- Drives the endless chain that lifts a carriage and its counterweight; both chain runs are always loaded.
- Chain: ISO 606 08B-1, pitch 12.7 mm, roller 8.51 mm, inner width 7.75 mm, wrapped half round.
- The chain must run at 0.5 m/s when the shaft turns at 94.5 rpm.
- Shaft: 25 mm diameter. Its key is 8 × 7 × 32 mm with round ends, 4 mm deep in the shaft, its middle 7 mm to one side of the chain's mid-plane, which is the datum.
- Bearing plates stand at ±30 mm from the datum.
- Torque: 61 N m rated, 91 N m peak, reversing at each end of the stroke.
- Sixteen hours a day, with some powder dust.
- 60 a year.

Chain speed fixes the tooth count: 0.5 m/s at 94.5 rpm is 317.5 mm a turn, or 25 pitches. The pitch circle is then 101.3 mm.

The blank is turned from C45, because this steel hardens. The teeth are milled and hardened against wear, and the keyway is broached. Teeth 7.2 mm wide enter the 7.75 mm chain freely, and their edges are bevelled to lead it in.

The hub is 52 mm in diameter and runs from −12 to +26 mm. That covers the whole key and clears the nearer bearing plate by 4 mm. At peak torque the key pushes with 91 / 0.0125 = 7,300 N on about 24 × 3 mm, or 101 MPa, which C45 carries. An M6 set screw over the keyway presses on the key and stops the hub from creeping along the shaft. The wall there is 10.2 mm thick, enough for its thread.

CAD program (build123d, mm):

```python
"""Drive sprocket."""

import math
from collections import namedtuple
from build123d import *

Z = (0, 0, 1)
NX = (-1, 0, 0)
SIDES = (-1, 1)
COARSE = {3: 0.5, 4: 0.7, 5: 0.8, 6: 1, 8: 1.25, 10: 1.5, 12: 1.75, 14: 2, 16: 2}
TAP_DRILL = {3: 2.5, 4: 3.3, 5: 4.2, 6: 5, 8: 6.8, 10: 8.5, 12: 10.2, 14: 12, 16: 14}
Bore = namedtuple("Bore", "kind d at along depth blind", defaults=[False])  # kind: drill, ream or tap


def bores(kind, d, points, along, depth, blind=False):
    return [Bore(kind, d, point, along, depth, blind) for point in points]


def both(*values):
    return [side * v for v in values for side in SIDES]


PITCH = 12.7
TEETH = 25
PITCH_R = PITCH / 2 / math.sin(math.pi / TEETH)
SPROCKET_D, TOOTH_W, SEAT_R, FLANK_ANGLE = 106.5, 7.2, 4.35, 22
SHAFT_D = 25
KEY_W = 8
HUB_KEYWAY = 15.8
HUB_D, HUB_ENDS, HUB_SCREW = 52, (-12, 26), 15
RIM = [(SPROCKET_D - 10, -TOOTH_W / 2), (SPROCKET_D, 1 - TOOTH_W / 2), (SPROCKET_D, TOOTH_W / 2 - 1), (SPROCKET_D - 10, TOOTH_W / 2)]
DRIVER_OUT = [(HUB_D, HUB_ENDS[0]), (HUB_D, -TOOTH_W / 2), *RIM, (HUB_D, TOOTH_W / 2), (HUB_D, HUB_ENDS[1])]
DRIVER_IN = [(SHAFT_D + 1, HUB_ENDS[0]), (SHAFT_D, HUB_ENDS[0] + 0.5), (SHAFT_D, HUB_ENDS[1] - 0.5), (SHAFT_D + 1, HUB_ENDS[1])]
DRIVER_BORES = bores("tap", 6, [(HUB_D / 2, 0, HUB_SCREW)], NX, HUB_D / 2 - HUB_KEYWAY)
CUT = Mode.SUBTRACT
ON_BASE = (Align.CENTER, Align.CENTER, Align.MIN)


def block(xs, ys, zs, mode=Mode.ADD):
    with Locations((sum(xs) / 2, sum(ys) / 2, sum(zs) / 2)):
        Box(*(abs(b - a) for a, b in (xs, ys, zs)), mode=mode)


def boss(d, start, along, length, mode=Mode.ADD):
    with Locations(Plane(start, z_dir=along)):
        Cylinder(d / 2, length, align=ON_BASE, mode=mode)


def pilot_depth(hole):
    return hole.depth + 3 * COARSE[hole.d]


def blind_hole(d, hole, depth):
    boss(d, hole.at, hole.along, depth, CUT)
    with Locations(Plane(hole.at, z_dir=hole.along).offset(depth)):
        Cone(d / 2, 0, d / 2 / math.tan(math.radians(59)), align=ON_BASE, mode=CUT)


def drill(holes):
    """Drilled, reamed and tapped holes; a blind thread has its pilot and the drill's point below it."""
    for hole in holes:
        boss(hole.d, hole.at, hole.along, hole.depth, CUT)
        if hole.blind:
            blind_hole(TAP_DRILL[hole.d], hole, pilot_depth(hole))


def half_section(outside, inside=None):
    """The half section of a round piece from its (diameter, z) corners."""
    inside = inside or [(0, outside[0][1]), (0, outside[-1][1])]
    with BuildSketch(Plane.XZ) as section:
        Polygon(*[(d / 2, z) for d, z in outside + inside[::-1]], align=None)
    return section.sketch


def tooth_gap(reach):
    """One gap, on +x: the outer end of a flank, the two ends of the roller's seat, the outer end of the other flank."""
    a = math.radians(FLANK_ANGLE)
    seat = (PITCH_R - SEAT_R * math.sin(a), SEAT_R * math.cos(a))
    tip = (seat[0] + reach * math.cos(a), seat[1] + reach * math.sin(a))
    return tip, seat, (seat[0], -seat[1]), (tip[0], -tip[1])


def cut_teeth():
    a, b, c, d = tooth_gap(6)
    with BuildSketch() as gap:
        with BuildLine():
            Polyline(c, d, a, b)
            ThreePointArc(b, (PITCH_R - SEAT_R, 0), c)
        make_face()
    with BuildSketch() as gaps:
        with PolarLocations(0, TEETH):
            add(gap.sketch)
    extrude(gaps.sketch.moved(Pos(0, 0, -TOOTH_W)), 2 * TOOTH_W, dir=Z, mode=CUT)


with BuildPart() as sprocket:
    revolve(half_section(DRIVER_OUT, DRIVER_IN))
    cut_teeth()
    block((0, HUB_KEYWAY), both(KEY_W / 2), HUB_ENDS, CUT)
    drill(DRIVER_BORES)

result = sprocket.part
```
